- Holds an ultrasonic distance sensor upright on a robot's deck, looking forward from under a dome.
- Datum: deck surface, sensor's middle line, and a vertical plane 4 mm in front of the sensor's board.
- Sensor: two cans, 16 mm across and 12 mm long, at x = ±13, 15 mm up. Its board is 45 × 20 mm, with 2.2 mm holes at x = ±20.5, 8.25 mm above and below the cans' axes. Spacers fill the 4 mm. Chips reach 7.1 mm behind the datum plane.
- Rubber sleeves on the cans need a flat face to push back against.
- Deck: M3 screws come up from below at x = ±15, 12 mm behind the plane.
- Dome inside: a 45 mm radius about a point 8 mm up and 29.5 mm behind the plane.
- The load is only the sensor's 8.5 g and the sleeves' light push; 600 a year.

A single fold gives both faces this job needs: a foot on the deck and an upright for the sensor. It is laser-cut from 1.2 mm 5052. It stays bare after tumbling, since the dome hides it.

The upright stands in front of the board, with the cans passing through two 16.5 mm holes. Its front face then backs the rubber sleeves, which a bracket behind the board couldn't do. Four 2.4 mm holes take the sensor's screws.

It is 48 mm wide, enough for the outer screws, and 27 mm high. Before rounding, its top corners lie 43.4 mm from the dome's centre, inside the 45 mm limit.

The foot runs back under the sensor. Its two 4.2 mm holes take M3 clinch nuts, so the deck screws need no spanner under the dome. At 12 mm back, the nuts stand clear of the chips on the board.

CAD program (FreeCAD, mm):

```python
"""Ranger stand. An angle in front of the ranger's board; the back of its upright is y = 0"""

import math

import FreeCAD as App
import Part
from FreeCAD import Vector

THIN = 1.2
M2_CLEAR = 2.4
CLINCH_HOLE = 4.2  # shank of M3 self-clinching nuts and standoffs
EYE_PITCH = 26
EYE_Z = 15
EYE_HOLE = 16.5
RANGER_Y = -71.5
RANGER_HOLES = (41, 16.5)
SPACER_L = 4
STAND_Y = RANGER_Y - SPACER_L
STAND_W, STAND_H, STAND_FOOT, STAND_SCREWS = 48, 27, 17, (30, 12)  # screws: pitch, behind the upright
Y = Vector(0, 1, 0)


def fold(centre, radius):
    """The arc of a fold about centre, from the foot's side to the upright's."""
    a = radius * math.sqrt(0.5)
    return Part.Arc(
        centre + Vector(0, 0, -radius),
        centre + Vector(0, -a, -a),
        centre + Vector(0, -radius, 0),
    ).toShape()


STAND_SPOTS = [(side * STAND_SCREWS[0] / 2, STAND_Y + STAND_SCREWS[1]) for side in (1, -1)]
RANGER_SPOTS = [(a * RANGER_HOLES[0] / 2, b * RANGER_HOLES[1] / 2) for a in (1, -1) for b in (1, -1)]

x0 = -STAND_W / 2
foot_end = THIN + STAND_FOOT
centre = Vector(x0, THIN, 2 * THIN)

foot = Part.makePolygon([
    Vector(x0, THIN, 0),
    Vector(x0, foot_end, 0),
    Vector(x0, foot_end, THIN),
    Vector(x0, THIN, THIN),
])
upright = Part.makePolygon([
    Vector(x0, 0, 2 * THIN),
    Vector(x0, 0, STAND_H),
    Vector(x0, -THIN, STAND_H),
    Vector(x0, -THIN, 2 * THIN),
])
section = Part.Wire(foot.Edges + [fold(centre, THIN)] + upright.Edges + [fold(centre, 2 * THIN)])
stand = Part.Face(section).extrude(Vector(STAND_W, 0, 0))

# the free corners of the foot and of the upright
corners = [
    e for e in stand.Edges
    if abs(abs(e.CenterOfMass.x) - STAND_W / 2) < 0.01
    and (abs(e.CenterOfMass.y - foot_end) < 0.01 or abs(e.CenterOfMass.z - STAND_H) < 0.01)
]
stand = stand.makeFillet(2, corners)

holes = [Part.makeCylinder(CLINCH_HOLE / 2, THIN, Vector(x, y - STAND_Y, 0)) for x, y in STAND_SPOTS]
for side in (1, -1):
    holes.append(Part.makeCylinder(EYE_HOLE / 2, THIN, Vector(side * EYE_PITCH / 2, 0, EYE_Z), -Y))
for x, z in RANGER_SPOTS:
    holes.append(Part.makeCylinder(M2_CLEAR / 2, THIN, Vector(x, 0, EYE_Z + z), -Y))

result = stand.cut(holes)
Part.show(result)
```
